This is the hinge of a toy scooter's steering column. Three pieces stand in line, and the part joins them: two fixed eyes with the column's foot between.

Along the axis, from the centre of the foot:
- Foot: -3.9 to 3.9 mm; it turns 14° each way.
- Eyes: 4.1 to 11.9 mm on each side. Nothing should stand out beyond them.
- Each piece has a 4.9 mm hole with a 6.2 x 0.8 mm counterbore at both ends.

The column must stay at any lean. It weighs 5 g, with its mass no more than 55 mm above the axis, yet a finger at 54 mm should move it with less than 2 N. A hard push against the stop lifts the foot with 60 N, shared by the eyes.

The child pushes the pieces on by hand and can pull them off again. 100,000 a year.

Holding the column takes only 0.05 N x 55 mm x sin 14° = 0.7 N mm, and the finger allows 2 x 54 = 108. Friction can therefore do it. In each hole, four ribs measure 4.98 mm across against the bore's 4.9. I estimate 48 N mm, to be tested. 

The pin is a 4.8 mm tube with a 3 mm bore, 23.8 mm long. Slits let the ribs spring and let the barbed tips close as they pass through a hole; 45° ramps let them out again. A 5.8 mm collar sits in the facing counterbores between the foot and one eye and locates the pin. The slits stop short of the other joint, where the full ring of 11 mm² carries 30 N at 2.7 MPa.

Acetal springs repeatedly and slides well. It is injection moulded with a side core from each end. The collar has a flat for the gate, so the scar stays clear of the counterbore.

The model, in FreeCAD:

```python
"""Long pin, along z from the middle of its collar. The foot's centre is at z = 4, the eyes' at -4 and 12."""

from math import radians, tan

import FreeCAD as App
import Part
from FreeCAD import Vector

PITCH = 8.0
PLAY = 0.2  # a piece is this much shorter than the modules that it fills
RIB_GRIP = 0.08  # a slit pin's friction ribs
DRAFT = 0.6
HOLE_D = 4.9
CBORE_DEPTH = 0.8
PIN_D, PIN_BORE = 4.8, 3.0
COLLAR_D = 5.8  # clears its counterbore
COLLAR_FLAT = HOLE_D / 2  # from the axis: a flat for the gate, whose scar then clears the counterbore
END_PLAY = 0.1  # between a counterbore's floor and a collar
COLLAR_REACH = PLAY / 2 + CBORE_DEPTH - END_PLAY
LIP_D, LIP_W, LIP_ROOT, LIP_LEAD = 5.5, 4.6, 4.65, 0.35  # a barb of 0.3
LIP_L = CBORE_DEPTH
LIP_RAMP = 45  # degrees from the axis, so that the pin pulls out again
SLIT_W, SLIT_L = 1.0, 6.6  # the slit lets the lip spring through its hole
RELIEF_W, RELIEF_L = 1.8, 5.2  # the slit widens behind the lip: a pin goes in and out with about 13 N
RIB_W, RIB_L = 0.8, 4.6  # friction ribs
X, Y, Z = Vector(1, 0, 0), Vector(0, 1, 0), Vector(0, 0, 1)


def slot(length, width, centre, along, across):
    """The outline of a slot with round ends, of this overall length."""
    r = width / 2
    c = length / 2 - r

    def point(u, v):
        return centre + along * u + across * v

    return Part.Wire([
        Part.LineSegment(point(-c, -r), point(c, -r)).toShape(),
        Part.Arc(point(c, -r), point(c + r, 0), point(c, r)).toShape(),
        Part.LineSegment(point(c, r), point(-c, r)).toShape(),
        Part.Arc(point(-c, r), point(-c - r, 0), point(-c, -r)).toShape(),
    ])


def prong(modules=1):
    """One end of a pin, from the middle of its collar up z: collar, shank, friction ribs, snap lip and slits."""
    tip = modules * PITCH - PLAY / 2
    middles = [(k + 0.5) * PITCH for k in range(modules)]
    end = Part.makeCylinder(COLLAR_D / 2, COLLAR_REACH)
    end = end.fuse(Part.makeCylinder(PIN_D / 2, tip - LIP_L))

    sections = [
        slot(across, wide, Vector(0, 0, height), X, Y)
        for height, across, wide in (
            (tip - LIP_L, LIP_ROOT, LIP_W),
            (tip - LIP_L + (LIP_D - LIP_ROOT) / 2 / tan(radians(LIP_RAMP)), LIP_D, LIP_W),
            (tip, LIP_D - 2 * LIP_LEAD, LIP_W - LIP_LEAD),
        )
    ]
    end = end.fuse(Part.makeLoft(sections, True, True))

    for middle in middles:
        low = middle - RIB_L / 2
        room = Part.makeCylinder((HOLE_D + RIB_GRIP) / 2, RIB_L, Vector(0, 0, low))
        for angle in (45, -45):
            rib = Part.makeBox(COLLAR_D, RIB_W, RIB_L, Vector(-COLLAR_D / 2, -RIB_W / 2, low))
            end = end.fuse(rib.rotated(Vector(0, 0, 0), Z, angle).common(room))

    end = end.cut(Part.makeBox(SLIT_W, COLLAR_D, SLIT_L, Vector(-SLIT_W / 2, -COLLAR_D / 2, tip - SLIT_L / 2)))
    for height in [tip - SLIT_L + RELIEF_L / 2] + middles[:-1]:
        outline = slot(RELIEF_L, RELIEF_W, Vector(0, -COLLAR_D / 2, height), Z, X)
        end = end.cut(Part.Face(outline).extrude(Vector(0, COLLAR_D, 0)))
    return end


def gate_flat():
    """What flattens a friction pin's collar on +x, where it is gated."""
    return Part.makeBox(COLLAR_D, COLLAR_D, 2 * COLLAR_REACH, Vector(COLLAR_FLAT, -COLLAR_D / 2, -COLLAR_REACH))


def bore(mouth, floor):
    """The room of a pin's bore along z, which narrows from its mouth by the draft."""
    length = abs(floor - mouth)
    return Part.makeCone(
        PIN_BORE / 2,
        PIN_BORE / 2 - length * tan(radians(DRAFT)),
        length,
        Vector(0, 0, mouth),
        Vector(0, 0, floor - mouth),
    )


PRONG_L = PITCH - PLAY / 2
LONG_PIN_BORES = [(PRONG_L + PITCH, PITCH / 2), (-PRONG_L, PITCH / 2)]

pin = prong(2).fuse(prong().rotated(Vector(0, 0, 0), X, 180))
pin = pin.cut(gate_flat())
for ends in LONG_PIN_BORES:
    pin = pin.cut(bore(*ends))

result = pin.removeSplitter()
Part.show(result)
```
